Six upright posts surround a stack of crates in a robot's gripper: four carry the ledges on which the stack stands, two only guide it. One design must serve all six, so 1,200 are needed a year.

- At the top an aluminium tongue, 32.9 x 58.3 mm and 80 mm long, enters the post with about 1 mm of play, which gap-filling epoxy fills. Two M10 bolts cross it through its wide faces, 18 and 62 mm below the post's top.
- From the top to the ledge's upper face is 1,145 mm.
- Ledges, cross bars and sheets are welded on.
- If a jaw closes on an obstacle midway between its two posts, each lower end is pushed with 875 N, in the direction of the tongue's 58.3 mm side.
- Crates rub past 1 mm away. Daily washdown in food plants.

A standard rectangular tube already has the shape: 38.1 x 63.5 mm with 2.1 mm walls leaves 33.9 x 59.3 mm inside, which is the tongue plus its play. The deep side lies in the direction of the push.

The worst section is just below the tongue, where the tube stands alone. The lever there is 1,145 - 80 = 1,065 mm, so the stress is 875 x 1,065 / 6,670 = 140 MPa. 304 yields at about 210, so a jaw blocked midway doesn't bend it. An obstacle right at one post can load it nearly twice as much, and may bend it.

304 also welds to the rest of the frame and needs no paint, which passing crates would scrape off. The 5 mm corners are kind to them.

Each post is a saw cut to 1,145 mm and two 11 mm holes drilled across. The holes lie on the middle line of the wide faces, where bending is least.

The model, in CadQuery:

```python
"""Gripper post. Its lower end is at z = 0 and its top at z = 1145; its deep side lies along y."""

import cadquery as cq

CLEAR = {3: 3.4, 4: 4.5, 5: 5.5, 6: 6.6, 8: 9, 10: 11, 12: 13.5, 16: 17.5, 20: 22, 24: 25}

POST_W = 38.1
POST_D = 63.5
POST_WALL = 2.1
POST_LEN = 1145
TONGUE_LEN = 80
TONGUE_HOLES = [(0, POST_LEN - down) for down in (18, TONGUE_LEN - 18)]
POST_CORNER = 5


def box_tube(w, h, wall, r, length):
    outer = cq.Workplane("XY").rect(w, h).extrude(length).edges("|Z").fillet(r)
    inner = (
        cq.Workplane("XY")
        .rect(w - 2 * wall, h - 2 * wall)
        .extrude(length)
        .edges("|Z")
        .fillet(r - wall)
    )
    return outer.cut(inner)


post = box_tube(POST_W, POST_D, POST_WALL, POST_CORNER, POST_LEN)
holes = (
    cq.Workplane("YZ")
    .pushPoints(TONGUE_HOLES)
    .circle(CLEAR[10] / 2)
    .extrude(POST_W, both=True)
)

result = post.cut(holes)
```
